A delivery robot's 300 kg load has to get from the deck plate to four posts. Two members across the deck do most of this; design one.

Measure y from the deck's centre line.

- Load: 2,800 N, spread over the middle 400 mm, when the payload's centre lies 150 mm toward this member.
- Support: posts at y = ±150, 35 mm further toward the deck's end than this member.
- Deck plate: 5 mm steel, lies on top and must bend with this member.
- Rim: inner faces at y = ±219.
- Lengthwise members, 3 mm thick and 35 mm deep, cross at y = ±59. They are notched from above to half their depth.
- At most 40 mm deep, to keep a scanner's view open below.
- Yearly number: 1,000.

Since the lengthwise members are notched from above, this one must be notched from below, on its tension side. Those notches set the size.

At y = 57 the bending moment is about 59 N m. The 17.35 mm of 3 mm strip above the notch has a modulus of 150 mm³ and could not carry that on its own. With a 60 mm strip of the welded deck plate it sees about 143 MPa, under S235's 235. At mid-span the full 35 mm depth sees 114 MPa unaided.

So it is a laser-cut strip of S235, 35 × 3 mm and 438 mm long, ending at the rim on both sides. The notches are 3.3 mm wide, 0.3 mm more than the members that they take, so the grid pushes together by hand before welding.

CAD program (FreeCAD, mm):

```python
"""Cross rib, drawn lying flat: x is the brief's y, from the deck's centre line, and y here is the height above the rib's lower edge."""

import math
import FreeCAD as App
import Part
from FreeCAD import Vector

DECK_PLAN = (658, 452, 66, 14, 12, 0)
RIM_H = 35
RIM_T = 3
RIB_T = 3
CROSS_RIB_X = 165
SLOT_PLAY = 0.3
SHELF_Y = 59


def plan_arcs(length, width, corner, side_bow, end_bow, flat):
    """Centres and radii of a bowed plan's quarter: end, corner and side, each tangent to the next."""
    side_r, end_r = (length / 2 - end_bow) ** 2 / (2 * side_bow), (width / 2 - side_bow - flat) ** 2 / (2 * end_bow)
    side, end = Vector(0, width / 2 - side_r, 0), Vector(length / 2 - end_r, flat, 0)
    apart, way = (end - side).Length, (end - side).normalize()
    along = ((side_r - corner) ** 2 - (end_r - corner) ** 2 + apart**2) / (2 * apart)
    across = math.sqrt((side_r - corner) ** 2 - along**2)
    return (end, end_r), (side + way * along - Vector(-way.y, way.x, 0) * across, corner), (side, side_r)


_, _, (SIDE_CENTRE, SIDE_R) = plan_arcs(*DECK_PLAN)
CROSS_RIB_END = SIDE_CENTRE.y + math.sqrt((SIDE_R - RIM_T) ** 2 - (CROSS_RIB_X + RIB_T) ** 2)

rib = Part.makeBox(2 * CROSS_RIB_END, RIM_H, RIB_T, Vector(-CROSS_RIB_END, 0, 0))

slot_w = RIB_T + SLOT_PLAY
slot_h = RIM_H + SLOT_PLAY
slots = [
    Part.makeBox(slot_w, slot_h, RIB_T + 2, Vector(x - slot_w / 2, -slot_h / 2, -1))
    for x in (-SHELF_Y, SHELF_Y)
]

result = rib.cut(slots)
Part.show(result)
```
